Two ball bearings of 10 × 22 × 6 mm carry a small gear shaft in a robot's wrist, and a screw in the shaft's end clamps their inner rings with about 2 kN. Their outer rings rest against two shoulders in a sleeve, 20.5 mm apart, with a 19 mm bore between them; the shaft is 10 mm thick, and the bearings' inner rings are 13.8 mm across at the face. Something must pass the clamping force from one inner ring to the other, so that it does not go through the balls. It turns with the shaft in grease, and 400 are needed a year.

A plain ring round the shaft carries the force. Its length is what matters: 20.5 mm, the same as the distance between the sleeve's shoulders. A shorter one would let the screw load the balls, and a longer one would leave the bearings loose along the axis.

The outside is 13.5 mm, just under the inner rings' 13.8 mm, so it presses on them alone and stays 2.75 mm clear of the sleeve. The bore is 10.1 mm and slips over the shaft. That leaves 63 mm² of steel, and 2 kN stresses it to about 32 MPa.

C45 bar is enough, but turning it to the usual ±0.2 mm is not: the bearings have only a few hundredths of a millimetre of play along the axis, and a ring shorter than that allows would put the screw's 2 kN on balls that bear only about 0.3 kN along the axis, a quarter of the bearing's static rating of 1.3 kN. So the ring is turned slightly long, and its ends are ground square and parallel until it is within 0.01 mm of the distance measured between its own sleeve's shoulders. The edges are chamfered by only 0.2 mm, to keep the narrow end faces wide, and the ring is blackened.

The part in OpenSCAD (millimetres):

```openscad
// Pinion spacer.

$fn = 96;

SLEEVE_X = [21.5, 54];
BEARING_6800 = [10, 19, 5];
BEARING_6900 = [10, 22, 6];

JOURNAL = BEARING_6800[0];
SPACER_X = [SLEEVE_X[0] + BEARING_6900[2], SLEEVE_X[1] - BEARING_6900[2]];  // as long as the sleeve's shoulders are apart, so that the clamping force passes no ball
outside = 13.5;
inside = JOURNAL + 0.1;
edge = 0.2;

// A tube along z from start to end. Edges are chamfered by edge.
module turned(start, end, outside, inside, edge) {
    wall = (outside - inside) / 2;
    length = end - start;
    rotate_extrude()
        translate([inside / 2, start])
            hull() {
                translate([edge, 0]) square([wall - 2 * edge, length]);
                translate([0, edge]) square([wall, length - 2 * edge]);
            }
}

turned(SPACER_X[0], SPACER_X[1], outside, inside, edge);
```
